A drone's battery rattles unless something takes up its length tolerance. The pouch cell is 32 mm long, give or take 0.5, and slides into a bay until a latch hook closes in front of it.

Requirements for the piece behind it:
- Fill the gap between the cell's rear end and the bay's rear wall: 2.0 mm nominal, so 1.5 to 2.5 mm.
- Press the cell against the hook at every length in that range.
- Stay on the cell when it is taken out for charging.
- Fit on the flat of the end face, 15.6 × 5.6 mm inside its rounded edges.
- Do no harm to the soft pouch.
- 30,000 a year, for dry indoor use.

The gap varies by 1 mm, and the pouch must not be dented, so the piece has to be soft and springy: foam. At 3 mm thick it is squeezed by a third in the nominal gap. With the shortest cell it is still pressed by 0.5 mm, and with the longest it is squeezed to half its thickness.

It measures 14 × 4.5 mm, which spreads the force over most of the flat. That leaves 0.8 mm of the flat at each side, and 0.55 mm above and below. Die-cut foam varies by a few tenths of a millimetre, and so does its placing. A pad 5.5 mm high would leave only 0.05 mm above and below, and would often lap onto the rounded edge. The corners have a 1 mm radius, so they don't lift when the cell slides in and out.

Self-adhesive strip, cut on a steel-rule die, gives the outline in one stroke. The adhesive keeps the pad on the cell.

The part in FreeCAD (millimetres):

```python
"""Battery pad."""

import FreeCAD as App
import Part
from FreeCAD import Vector

PAD = (14, 4.5, 3)
PAD_CORNER = 1

pad = Part.makeBox(*PAD, Vector(-PAD[0] / 2, -PAD[1] / 2, 0))
corners = [
    e for e in pad.Edges
    if abs(e.BoundBox.ZLength - PAD[2]) < 0.01
    and e.BoundBox.XLength < 0.01
    and e.BoundBox.YLength < 0.01
]
pad = pad.makeFillet(PAD_CORNER, corners)

result = pad
Part.show(result)
```
